Design the closure between the side of a window air conditioner and a frame that slides out to the window's jamb. Measure x outward from the cabinet's side, y rearward from the frame's front face and z from mid-height.

The cabinet has three 3.2 mm screw holes at y = 32, z = 0 and ±85; a steel strip 14 mm wide clamps the edge there. The cabinet's side is flat up to z = 96; above, it rounds inward on a 36 mm radius to the top at z = 132. A flat rail, 1 mm thick, lies on the top and reaches out to x = 0 and back to y = 36; a 4.2 mm screw at x = -22, y = 28 holds it. Outdoor air reaches over the rail to the back of the frame. The frame carries an upright rib, 1.8 mm thick, from y = 3 to 11 and z = -139 to 129. It has a 0.6 mm barb on the cabinet's side, facing forward at y = 8. The rib's centre moves from x = 46 to x = 224. The frame's window runs from z = -142 to 137, with a ledge at -142.8 and a flange at 144.5.

It must close the window at every position, in rain and sun. A gust puts 15 N on it, about 10 N at each edge. Yearly need: 400,000.

The gap grows almost fivefold, so the piece has to fold. I extrude it in TPE, already pleated, and cut it to 285 mm, which covers the 279 mm window and stays clear of ledge and flange.

Eight pleats, 17 mm deep at 6 mm pitch, hold about 265 mm of material. At full travel the pleats span 220 mm, so they never pull taut on the frame. Their wall is about 0.5 mm, thin enough to fold easily.

The edges are thicker. A 1.2 mm hem lies flat on the cabinet up to z = 96, with three 4.8 mm holes for the screws. At the other edge a channel with 1.2 mm walls snaps over the rib and its barb. The last pleat joins the channel at its back, so a pull doesn't spread the channel's mouth.

The curtain alone doesn't close the window fully. Above z = 96 the cabinet rounds away from the straight hem and leaves a hole of 36² x (1 - π/4), about 280 mm² and up to 15 mm wide, under the rail. I therefore ask the cabinet's designer for a block of closed-cell EPDM foam there on each side, glued to the cabinet from y = 22 to 36 before the rail is laid: 37 mm square, hollowed to the 36 mm radius, so that hem and rail squeeze it by 1 mm, and with a 5 mm hole at x = -22, y = 28 for the rail's screw.

Above the rail the curtain leaves a second hole in front of the hem: from the rail at z = 133 to the flange at 144.5, and from the frame's back at y = 3 to the hem at 21.5, about 210 mm². I ask the rail's designer for a plug of the same foam there on each side, 12.5 mm high, from x = -15 to 1 and y = 3 to 26. It is glued on the rail once the frame is in, so that the frame slides along it, and its end presses on the hem over 4.5 mm. A foot 4 mm high reaches forward under the edge of the frame's window to y = -1, where the rail turns up.

The part in CadQuery (millimetres):

```python
"""Curtain. Pleated TPE. Its hem is screwed to the cabinet under a steel strip, its channel snaps on the frame."""

import cadquery as cq

CLEAR = 4.8
CAB_W = 424
SIDE = CAB_W / 2
FRAME_T = 3
PLEAT_PITCH = 6
PLEATS = 8
PLEAT_Y, PLEAT_D, PLEAT_FOLD, HEM, HEM_Y = 4.5, 17, 2.8, 1.2, 32
CURTAIN_H = 285
CURTAIN_SCREWS = (-85, 0, 85)
BATTEN_W = 14
SPINE_X = 265
SPINE_T = 1.8
SPINE_H = 8
BARB_Y = 8
BARB = 0.6


def about(middle, width):
    return middle - width / 2, middle + width / 2


def prism(points):
    """Extrudes an outline over the curtain's height."""
    return cq.Workplane("XY").polyline(points).close().extrude(CURTAIN_H / 2, both=True)


def rect(us, vs):
    """A bar over two spans, as high as the curtain."""
    return prism([(us[0], vs[0]), (us[1], vs[0]), (us[1], vs[1]), (us[0], vs[1])])


def pierce(body, plane, points, d, reach=3):
    """Round holes through the wall that lies at the plane."""
    return body.cut(cq.Workplane(plane).pushPoints(points).circle(d / 2).extrude(reach, both=True))


def spine(x):
    """The barbed rib behind a frame's face."""
    (near, far), tip = about(x, SPINE_T), FRAME_T + SPINE_H
    return prism([(near, FRAME_T), (far, FRAME_T), (far - 0.2, tip), (x - 0.4, tip), (near - BARB, BARB_Y), (near, BARB_Y)])


folds = [(2 + k * PLEAT_PITCH / 2, PLEAT_Y + (0 if k % 2 else PLEAT_D)) for k in range(2 * PLEATS)]
(x0, y0), channel, back = folds[0], SPINE_X - SIDE, FRAME_T + SPINE_H + HEM
folds.append((channel - SPINE_T / 2 - HEM, back - PLEAT_FOLD))  # pulls on the channel's back, so it doesn't open it
curtain = (
    prism(folds + [(x, y + PLEAT_FOLD) for x, y in reversed(folds)])
    .union(rect((0, x0), (y0, y0 + PLEAT_FOLD)))
    .union(rect((0, HEM), (y0, HEM_Y + BATTEN_W / 2)))  # straight to the top; foam fills the cabinet's round corner behind it
    .union(rect(about(channel, SPINE_T + 2 * HEM), (FRAME_T, back)))
    .cut(spine(channel))
)
curtain = pierce(curtain, "YZ", [(HEM_Y, z) for z in CURTAIN_SCREWS], CLEAR)

result = curtain
```
